Between a swing arm and the gear case that it carries there has to be a seat, one on each side of the robot, 60 a year. The case has a flat pad, 40 mm across and 90 mm fore and aft, with two M10 threads 64 mm apart on its fore-and-aft centre line. Below it stand two upright arm plates, each 5 mm thick, with 56 mm clear between them and straight top edges 108 mm long, centred on the pad. Wheel loads lift the case off its seat and braking twists it, so each thread may be pulled with 3.0 kN. The seat hangs in road spray.

The pull comes upward through the screws, so the seat works as a short beam across the two arm plates, whose centres are 61 mm apart. Each screw bends its half of the plate with 3,000 × 61 / 4 = 45.8 N·m. Across the hole an 8 mm plate keeps (48 − 11) × 8² / 6 = 395 mm³, so 116 MPa. At 6 mm it would be 206 MPa, too close to the 235 MPa of S235.

The plate is 78 × 96 mm. It overhangs each arm plate by 6 mm, and the arm plates run 6 mm past it at both ends, which leaves a ledge for fillet welds all round. The two 11 mm holes give the M10 screws some play, to take up the spread between the two welded seats. It is a flat laser blank with 4 mm corners.

The part in build123d (millimetres):

```python
"""Saddle."""

from build123d import *

THICK_PLATE = 8
SADDLE = (78, 96)
SADDLE_PITCH = 64
SIDES = (1, -1)
CLEAR = {3: 3.4, 4: 4.5, 5: 5.5, 6: 6.6, 8: 9, 10: 11}


def both_sides(points):
    """A closed outline from its +X half."""
    return [*points, *((-p[0], *p[1:]) for p in reversed(points))]


def rounded(points, radius=0):
    """A face through corners (x, y) or (x, y, radius of that corner)."""
    face = Face(Wire.make_polygon([(*p[:2], 0) for p in points]))
    for p in points:
        if r := (p[2] if len(p) > 2 else radius):
            face = face.fillet_2d(r, [face.vertices().sort_by_distance((*p[:2], 0))[0]])
    return face if face.normal_at().Z > 0 else -face


def plate(outline, thickness, *holes):
    """A flat piece on Z = 0 with holes given as (diameter, points)."""
    with BuildPart() as piece:
        with BuildSketch():
            add(outline)
            for d, points in holes:
                with Locations(*points):
                    Circle(d / 2, mode=Mode.SUBTRACT)
        extrude(amount=thickness)
    return piece.part


SADDLE_HOLES = [(0, s * SADDLE_PITCH / 2) for s in SIDES]

result = plate(rounded(both_sides([(SADDLE[0] / 2, -SADDLE[1] / 2), (SADDLE[0] / 2, SADDLE[1] / 2)]), 4), THICK_PLATE, (CLEAR[10], SADDLE_HOLES))
```
